- Closes the cell compartment of a slide-out battery pack in a small quadcopter.
- Datum: front end of the tray's rim, on the centre line; x rearwards, heights from the rim.
- Tray: ABS, 21.2 mm wide outside, walls 0.9 mm. It narrows by 1 mm a side over its front 1.8 mm. The rim ends at x = 45.3, and the inside runs on into the tail.
- The cell's top is 0.9 mm below the rim and may swell up to it.
- Above: rails at 1.2 mm, 8.8 mm to each side, and a circuit board at 1.5 mm that ends at x = 39.
- A latch hook, 3.6 mm wide, lies over the lid from x = 30.4 to 40.1, underside at 6.9 mm. It bends about x = 45.1. Its barb, at x = 32.5, must drop 0.75 mm to release, but the hook must not be overbent.
- The pack is pushed in blind.
- 30,000 a year.

Only 1.2 mm is free under the rails, so the lid is a 1 mm plate and slides with 0.2 mm to spare. ABS suits the tray, since the two can be solvent-cemented. The plate follows the tray's outline, narrow front included, and runs on inside the tail to x = 48.2.

A butt joint on 0.9 mm walls would be weak. Two lips, 1.1 mm wide and 0.8 mm deep, therefore lap the inside of the walls with 0.05 mm for cement. They lie over the cell's edges and leave the middle free to swell. The front top edge is bevelled at 30°, so it rides under board and rails.

The lid also protects the latch. A wall 6 mm wide and 1.1 mm thick rises to 6.3 mm from x = 39.5, just behind the board, and stops the hook after 0.6 mm. At the barb that allows about 0.6 x 12.6 / 5.6 = 1.35 mm, enough to release.

The model, in CadQuery:

```python
"""Battery lid. The datum, the front end of the tray's rim, lies at x = -17, z = 14.5; x runs rearwards and z up."""

import math
import cadquery as cq

SEAM = 18                                        # height of the seam between the shells
WALL = 1
RIB = 0.9
TALL_RIB = 1.1
DRAFT = 0.75
SHUT_OFF = 3                                     # lean of the tail's front face, in degrees
SHUT_SLOPE = math.tan(math.radians(SHUT_OFF))
NEAR = 0.05
TAIL_X = 28.1
CELL_T = 8
CELL_Z = 5.6
CELL_SWELL = 0.9                                                                    # room over the cell
TRAY_X = -17
TRAY_W = 21.2
TRAY_TOP = CELL_Z + CELL_T + CELL_SWELL
RIM_END = TAIL_X + (SEAM - TRAY_TOP) * SHUT_SLOPE                                   # where the tray's rim meets the tail
TRAY_NOSE, NOSE_SLOPE = 1.8, math.tan(math.radians(30))                             # the pack's lead-in
LID_TOP, LID_END, LID_LIP = TRAY_TOP + WALL, 31.2, 0.8
HOOK_Z = 21.4
STOP_X, STOP_W, STOP_GAP = 22.5, 6, 0.6                                             # the wall that ends the latch hook's travel


def rib(x0, x1, width, root, tip, draft=DRAFT):
    """A drafted block along Z, of these sizes at its tip."""
    grow = 2 * abs(tip - root) * math.tan(math.radians(draft))
    return (
        cq.Workplane("XY", origin=((x0 + x1) / 2, 0, root))
        .rect(abs(x1 - x0) + grow, width + grow)
        .workplane(offset=tip - root)
        .rect(abs(x1 - x0), width)
        .loft(ruled=True)
    )


def both_sides(half):
    return half + [(x, -y) for x, y in half[::-1]]


half, inside = TRAY_W / 2, TRAY_W / 2 - RIB - NEAR
lid = (
    cq.Workplane("XY", origin=(0, 0, TRAY_TOP))
    .polyline(both_sides([
        (TRAY_X, half - TRAY_NOSE * NOSE_SLOPE),
        (TRAY_X + TRAY_NOSE, half),
        (RIM_END - NEAR, half),
        (RIM_END - NEAR, inside),
        (LID_END, inside),
    ]))
    .close()
    .extrude(LID_TOP - TRAY_TOP)
)

# lead-in
lead_in = (
    cq.Workplane("XZ")
    .polyline([(TRAY_X, LID_TOP - 0.5), (TRAY_X + 0.5 / NOSE_SLOPE, LID_TOP), (TRAY_X, LID_TOP)])
    .close()
    .extrude(half, both=True)
)
lid = lid.cut(lead_in)

# lips that lap the tray's walls, for the cement
lip_x0, lip_x1 = TRAY_X + TRAY_NOSE + 0.5, TAIL_X - 1
lip_y = inside - TALL_RIB / 2
lips = (
    cq.Workplane("XY", origin=((lip_x0 + lip_x1) / 2, 0, TRAY_TOP - LID_LIP))
    .pushPoints([(0, -lip_y), (0, lip_y)])
    .rect(lip_x1 - lip_x0, TALL_RIB)
    .extrude(LID_LIP)
)
lid = lid.union(lips)

lid = lid.union(rib(STOP_X, STOP_X + TALL_RIB, STOP_W, LID_TOP, HOOK_Z - STOP_GAP))

result = lid
```
